The preload of a robot's elbow bearings is set by how far a flanged steel pin goes into the arm's ear. Something has to fill the gap that remains between flange and ear, nominally 0.5 mm. The exact gap differs from robot to robot and is measured only once the pin is in. The filler must go in and come out without pulling the pin.

From the pin's axis: the flange is 176 mm in diameter and the shank 100 mm. The ear's bore has a 0.8 mm lead-in chamfer. Six M8 screws clamp the flange on a 146 mm circle, the first 30° from the line along the ear's arm and the rest every 60°. They are out while the gap is filled. The joint then stays tight through millions of load reversals, with splashes and grease about. One elbow per robot needs filling all round; we build 400 robots a year.

A full ring can't pass the shank once the pin is in, so the filler is split into two equal halves that slide in from opposite sides. That makes 800 a year.

Each half is 0.5 mm stainless shim strip, which is rolled to an even thickness and won't rust in the joint. The fitter picks other thicknesses to suit the measured gap, so the outline is laser-cut and no tool is tied to one gauge.

The outside is 176 mm, flush with the flange, so the clamped area is as large as it can be. The inside is 102 mm, which slips past the 100 mm shank and stays clear of the bore's chamfer. Each half stops 0.5 mm short of the centre line. The two then leave a 1 mm slit and can't ride up on each other.

The split runs between screws. Each half has three whole 9 mm holes, and the M8 screws keep it from creeping out.

The model, in FreeCAD:

```python
"""Elbow shim."""

import math
import FreeCAD as App
import Part
from FreeCAD import Vector

CLEAR = {4: 4.5, 5: 5.5, 6: 6.6, 8: 9, 10: 11, 12: 13.5, 16: 17.5, 20: 22}
ELBOW_SEAL = (100, 130, 12)
ELBOW_CAP = (176, 146, 8)
FLANGE_SHIM = 0.5
ORIGIN = (0, 0)


def turn(spot, angle, about=ORIGIN):
    c, s = math.cos(math.radians(angle)), math.sin(math.radians(angle))
    return about[0] + spot[0] * c - spot[1] * s, about[1] + spot[0] * s + spot[1] * c


def circle(d, count, start=0, about=ORIGIN):
    """Spots on a bolt circle; count may be a list of angles."""
    angles = [360 * k / count for k in range(count)] if isinstance(count, int) else count
    return [turn((d / 2, 0), start + a, about) for a in angles]


cap = ELBOW_CAP
seal = ELBOW_SEAL

shim = Part.makeCylinder(cap[0] / 2, FLANGE_SHIM)
shim = shim.cut(Part.makeCylinder(seal[0] / 2 + 1, FLANGE_SHIM))
for x, y in circle(cap[1], 6, 30):
    shim = shim.cut(Part.makeCylinder(CLEAR[cap[2]] / 2, FLANGE_SHIM, Vector(x, y, 0)))
shim = shim.common(Part.makeBox(2 * cap[0], cap[0], FLANGE_SHIM, Vector(-cap[0], 0.5, 0)))

result = shim.removeSplitter()
Part.show(result)
```
